Inside the hinged front desk of a parcel locker, this part carries the lock that keeps the desk shut; 150 are needed a year. The lock is a box 40 x 40 mm and 120 mm high; from the middle of its foot, two M4 screws pass through it sideways at heights of 52 and 110 mm, 8 mm toward the customer, and the tongue of a fixed strike, 30 mm wide at its foot, enters from the machine's side at 94 mm. Above it, a steel plate under the desk's top slopes 18.5 degrees down toward the customer, with its underside 166.5 mm above the foot at the lock's middle. A 500 N pull at the desk's free edge, which is further from the hinge than the lock, makes the strike hold the lock back with about 610 N.

The lock hangs beside a single upright plate, welded by its upper edge to the steel plate above. Four straight cuts and a slope match the 18.5° top, so the blank comes off the laser ready to weld, without a bend.

It is S235, 4.76 mm thick. Beside the lock it is 40 mm wide, as deep as the lock. Above 120 mm, clear of the strike, it widens to 80 mm toward the machine and gives a weld 84 mm long. The two screw holes are tapped, since no nut could be held in there.

The pull acts 22 mm beside the plate and twists it: 610 × 22.4 = 13,700 N·mm, about 49 MPa of shear in the 40 mm part. Bending adds about 12 MPa. Thinner plate would lose quickly here, because half the thickness would mean four times this stress. Zinc plating follows the welding.

The part in CadQuery (millimetres):

```python
"""Lock bracket. Welded under the desk plate, it carries the guard lock. y and z start from the middle of the lock's foot; x = 0 is the lock's side face, 20 beside that middle"""

import math
import cadquery as cq

CONSOLE_Y = -1052
SILL_Z = 1040
SLOPE = 18.5
SHELL_T = 3.5
DESK_PLATE_T = 4.76
LOCK = (40, 40, 120)
LOCK_Y = -1132
LOCK_Z = 838
LOCK_SCREWS = [(-8, 52), (-8, 110)]

TILT = math.radians(SLOPE)

half, low = LOCK[1] / 2, LOCK_SCREWS[0][1] - 10
under = lambda y: (y, SILL_Z - LOCK_Z + (LOCK_Y + y - CONSOLE_Y) * math.tan(TILT) - (SHELL_T + DESK_PLATE_T) / math.cos(TILT))

result = (
    cq.Workplane("YZ")
    .polyline([(-half, low), (half, low), (half, LOCK[2]), under(3 * half), under(-half)])
    .close()
    .pushPoints(LOCK_SCREWS)
    .circle(4 / 2)
    .extrude(DESK_PLATE_T)
)
```
